At each end of travel a heavy robot arm meets two rubber-like buffers side by side. Each needs a firm stop round it that takes over when the buffer is beaten, and gives way in a crash before the arm's castings do.

The buffer is cellular polyurethane, Ø50 × 50, with an M12 stud 37 long that screws into a flat cast seat through the stop's floor. At least 25 mm of stud must stay in the seat. Buffers stand 92 apart. The arm's flat striker halts 65 from the seat in normal work, and must always touch the buffer first.

Each stop must bear 177 kN without folding, which is half of the drive's push at its rated torque. In a crash it must absorb 3.3 kJ within 25 mm of stroke. It is then thrown away. Indoors, dusty. We need 144 a year, plus spares.

This part has to be strong up to a known force and then fold, so I want a ductile steel with a steady yield. Soft S235 bar, turned and bored, does that, and turning holds the wall that sets the force.

Just below the rim's chamfers the sleeve is 74 outside and 66 inside. That is 880 mm², or 189 kN at 215 MPa, the least yield of S235 bar this thick, against the 177 it must bear. The chamfers leave a rim only 2 mm wide, which flattens by up to 0.9 mm on the way to that load. Folding at about 185 kN over 24 mm takes 4.4 kJ; both figures need a press test. S235 has no upper limit on yield, and a bar at 300 MPa would bear 264 kN before it folds, so a sleeve from each batch of bar is pressed before the rest are turned. It must fold above 177 kN but below what the arm's castings bear, a force that the brief has still to name. The wall thickens from 4 mm at the rim to 6 at the floor, so the fold starts at the top, away from the screw.

The floor is 10 thick and leaves 27 mm of stud for the seat. The buffer's top then stands at 60 and the rim at 54, so the buffer gives 6 mm before steel is touched. The 66 bore leaves 8 mm round the buffer to bulge. Zinc keeps off rust.

CAD program (CadQuery, mm):

```python
"""Crush sleeve."""

import cadquery as cq

CLEARANCE = {3: 3.4, 4: 4.5, 5: 5.5, 6: 6.6, 8: 9, 10: 11, 12: 13.5, 16: 17.5, 20: 22, 24: 26, 36: 39}  # ISO 273, medium
LEAD_IN = 1  # chamfer on the sleeve's outside corners

SLEEVE_FLOOR, SLEEVE_HIGH, SLEEVE_BORE, SLEEVE_D = 10, 54, 66, (78, 74)  # the wall thins toward the rim, where the fold begins
TAPER_TOP = SLEEVE_HIGH - 6
TAPER = (SLEEVE_D[0] - SLEEVE_D[1]) / (TAPER_TOP - SLEEVE_FLOOR)  # loss of diameter per mm of height

# half a section to revolve about z, through corners (diameter, z)
CRUSH_SLEEVE = [
    (CLEARANCE[12], 0),
    (SLEEVE_D[0] - 2 * LEAD_IN, 0),
    (SLEEVE_D[0], LEAD_IN),
    (SLEEVE_D[0], SLEEVE_FLOOR - LEAD_IN),
    (SLEEVE_D[0] - TAPER * LEAD_IN, SLEEVE_FLOOR + LEAD_IN),
    (SLEEVE_D[1], TAPER_TOP),
    (SLEEVE_D[1], SLEEVE_HIGH - LEAD_IN),
    (SLEEVE_D[1] - 2 * LEAD_IN, SLEEVE_HIGH),
    (SLEEVE_BORE + 2 * LEAD_IN, SLEEVE_HIGH),
    (SLEEVE_BORE, SLEEVE_HIGH - LEAD_IN),
    (SLEEVE_BORE, SLEEVE_FLOOR),
    (CLEARANCE[12], SLEEVE_FLOOR),
]

result = (
    cq.Workplane("XZ")
    .polyline([(d / 2, z) for d, z in CRUSH_SLEEVE])
    .close()
    .revolve(360, (0, 0, 0), (0, 1, 0))
)
```
